The side panels of a delivery robot are lifted into place by hand, and their lower edges must then be held by three of these each, with no tool and nothing visible outside. Heights are from the floor: the panel's inner face is flat above 53 mm, and 4.5 mm behind it runs a fixed steel rail, 3 mm thick, from 70 to 110 mm high; the panel must stay free to move 2 mm inward, where it works a switch, and each fixing must resist 100 N outward. There is 15 mm of room behind the panel, and 600 are needed a year.

Lifting the panel can do the fastening, so I use a hook that goes up behind the rail. It is bonded to the panel from 54 to 69 mm high and 40 mm wide, which gives 600 mm² of glue.

The hook passes 1 mm under the rail, and its lip rises to 77 mm, so it laps the rail by 7 mm. A gap of 0.5 mm behind the rail lets the lip slide in, and its sloping top finds the way. When the panel is pushed inward the lip just moves away from the rail, so the switch stays free.

An outward pull bends the 4 mm lip over at most 5 mm: 100 x 5 / 107 = 5 MPa, little for nylon. I print it from PA12 powder, lying on its side, so that this bending runs along the layers and doesn't pull them apart. The whole hook takes up 12 mm behind the panel.

The model, in CadQuery:

```python
"""Skirt hook. Bonded to a side skirt; its lip goes up behind the rail as the skirt is lifted into place.

z is the height from the floor. x = 0 is the robot's middle, so the panel's inner face lies at x = -267 and outward is -x.
"""

import cadquery as cq

HALF = 270  # half the robot's width
WALL = 3  # formed ABS covers
INNER = HALF - WALL
TUCK_Z = 53
BUMPER = (690, 14, 4)
BUMPER_GAP = 0.5
SKIRT_RAIL_ZS = (70, 110)
SKIRT_RAIL_T = 3
SKIRT_RAIL_Y = INNER - BUMPER_GAP - BUMPER[2]
HOOK_W = 40
HOOK_LAP = 7

seat, top, behind = SKIRT_RAIL_ZS[0] - 1, SKIRT_RAIL_ZS[0] + HOOK_LAP, SKIRT_RAIL_T + 0.5 - SKIRT_RAIL_Y
section = [
    (-INNER, TUCK_Z + 1),
    (behind + 4, TUCK_Z + 1),
    (behind + 4, top),
    (behind + 2, top),
    (behind, top - 3),
    (behind, seat),
    (-INNER, seat),
]
hook = (
    cq.Workplane("XZ")
    .polyline(section)
    .close()
    .extrude(HOOK_W / 2, both=True)
    .edges(cq.selectors.NearestToPointSelector((behind + 4, 0, TUCK_Z + 1)))
    .fillet(2)
    .edges(cq.selectors.NearestToPointSelector((behind, 0, seat)))
    .fillet(0.8)
)

result = hook
```
